This lid closes the cable side of a robot's lower arm against coolant, to IP67, and comes off for service; 3,000 are needed a year. Coordinates are (forward, up) in mm from the shoulder axis: the flat rim follows arcs of radius 62 about (0, 0) and 57 about (0, 445), joined in front by hollow arcs of 123 about (130, 135) and 303 about (310, 258), and behind by arcs of 597 about (507, 235) and 247 about (157, 112), with straight tangents between all these arcs, and with M4 threads at (-55, -5), (9, -52), (52, 9), (-2, 135), (-81, 168), (2, 290), (-71, 342), (32, 401), (-51, 440), (-12, 492) and (48, 454). A foam gasket needs a 1 mm gap, cable guides stand 19 mm above the arm's rim, and the lid may rise 35 mm at most.

A large, thin, curved shell at 3,000 a year suits die casting, so this is A380 with a 2.5 mm wall. The roof stands 22 mm above the arm's rim. That leaves 19.5 mm inside for the 19 mm guides and stays well under the 35 mm limit.

The side is a crown that leans in from the rim, by 1.5 mm in its first 6 mm, so it leaves the die without a separate draft angle. The screw bosses and head recesses have 2 degrees of draft.

Each of the eleven screws has a boss that ends in a 7 mm land, 1 mm proud of the rim. The lands seat metal to metal through holes in the gasket and fix its squeeze, however hard the screws are tightened. The heads lie in cast recesses over 5 mm of metal, the land included. After casting, the lands are faced, the holes drilled and the cover painted, with the lands masked to keep them bare.

The model, in FreeCAD:

```python
"""Left arm cover.

y is forward and z up from the shoulder axis; x runs to the robot's right from the arm's middle, so the arm's rim lies at x = -80 and the roof at x = -102.
"""

import math
import FreeCAD as App
import Part
from FreeCAD import Vector

ARM_L = 445
CLEAR = {3: 3.4, 4: 4.5, 5: 5.5, 6: 6.6, 8: 9, 10: 12}
CAP_HEAD = {3: (5.5, 2.5), 4: (7, 3), 5: (8.5, 4), 6: (10, 5), 8: (13, 6), 10: (16, 8)}  # ISO 4762: head, key
GASKET = 1
LAND = {3: 6, 4: 7}
ARM_SIDE = [(0, 0, 65), (130, 135, -120), (310, 258, -300), (0, ARM_L, 60), (507, 235, 600), (157, 112, 250)]
ARM_CROWN = [(81, 3), (87, 4.5), (93, 8.5), (97.5, 15.5), (100.5, 26), (102, 40)]  # x, inset of the cover's contour
ARM_COVER_WALL = 2.5
ARM_COVER_LAND = 4
ARM_COVER_SPOTS = [(-55, -5), (9, -52), (52, 9), (-2, 135), (-81, 168), (2, 290), (-71, 342), (32, 401), (-51, 440), (-12, 492), (48, 454)]
X = Vector(1, 0, 0)
RIM_STOCK = GASKET + 0.4


def polar(r, angle, centre=(0, 0)):
    return centre[0] + r * math.cos(angle), centre[1] + r * math.sin(angle)


def tangent_arc(start, tangent, end):
    chord = end - start
    along = Vector(chord).normalize()
    way = (Vector(tangent).normalize() + along).normalize()
    middle = start + way * (chord.Length / 2 / way.dot(along))
    return Part.Arc(start, middle, end).toShape()


def band(level, circles, inset=0):
    """The outline at x = level of a band laid anticlockwise round circles (y, z, radius): arcs and their tangents."""
    runs, edges = [], []
    for (u, v, r), (p, q, s) in zip(circles, circles[1:] + circles[:1]):
        a = math.atan2(q - v, p - u) - math.acos((r - s) / math.hypot(p - u, q - v))
        runs.append((Vector(level, *polar(r - inset, a, (u, v))), Vector(level, *polar(s - inset, a, (p, q)))))
    for (a, b), (c, _) in zip(runs, runs[1:] + runs[:1]):
        edges += [Part.LineSegment(a, b).toShape(), tangent_arc(b, b - a, c)]
    return Part.Wire(edges)


def lofted(rows):
    """A solid through the arm's contours (x, inset), on the left side."""
    return Part.makeLoft([band(-x, ARM_SIDE, inset) for x, inset in rows], True, False, False, 8)


def boss(root, top, spot, r, draft=2):
    """A drafted round boss along +x, r at its top."""
    height = top - root
    return Part.makeCone(r + height * math.tan(math.radians(draft)), r, height, Vector(root, *spot), X)


def cover_level(height):
    return -ARM_CROWN[0][0] - height


def cover_sink(spot, screw):
    """Cast recess for a screw head."""
    sink = boss(cover_level(45), cover_level(ARM_COVER_LAND), spot, CAP_HEAD[screw][0] / 2 + 0.6)
    circles = [e for e in sink.Edges if isinstance(e.Curve, Part.Circle)]
    return sink.makeFillet(0.6, [min(circles, key=lambda e: e.Curve.Radius)])


def under(crown, wall):
    """The contours (x, inset) that lie one wall under a crown; they run on past the rim."""
    rows = [(crown[0][0] - RIM_STOCK - 0.9, crown[0][1] + wall - 0.2)]
    for before, row, after in zip(crown, crown[1:], crown[2:]):
        slope = math.atan2(after[1] - before[1], after[0] - before[0])
        rows.append((row[0] - wall * math.sin(slope), row[1] + wall * math.cos(slope)))
    return rows + [(crown[-1][0] - wall, crown[-1][1])]


def with_stock(crown):
    return [(crown[0][0] - RIM_STOCK, crown[0][1]), *crown[1:]]


screw = 4
skin = lofted(with_stock(ARM_CROWN))
hollow = lofted(under(ARM_CROWN, ARM_COVER_WALL))
bosses = [boss(cover_level(42), cover_level(-3), spot, 6.8) for spot in ARM_COVER_SPOTS]
sinks = [cover_sink(spot, screw) for spot in ARM_COVER_SPOTS]

shell = skin.cut(hollow.cut(bosses))
shell = shell.cut(sinks)

# trim the stock off the rim
shell = shell.cut(Part.makeBox(20, 300, 700, Vector(cover_level(0), -150, -100)))

# lands through the gasket, and the screw holes
lands = [Part.makeCylinder(LAND[screw] / 2, GASKET, Vector(cover_level(0), *spot), X) for spot in ARM_COVER_SPOTS]
shell = shell.fuse(lands).removeSplitter()
holes = [Part.makeCylinder(CLEAR[screw] / 2, ARM_COVER_LAND + GASKET, Vector(cover_level(ARM_COVER_LAND), *spot), X) for spot in ARM_COVER_SPOTS]

result = shell.cut(holes).removeSplitter()
Part.show(result)
```
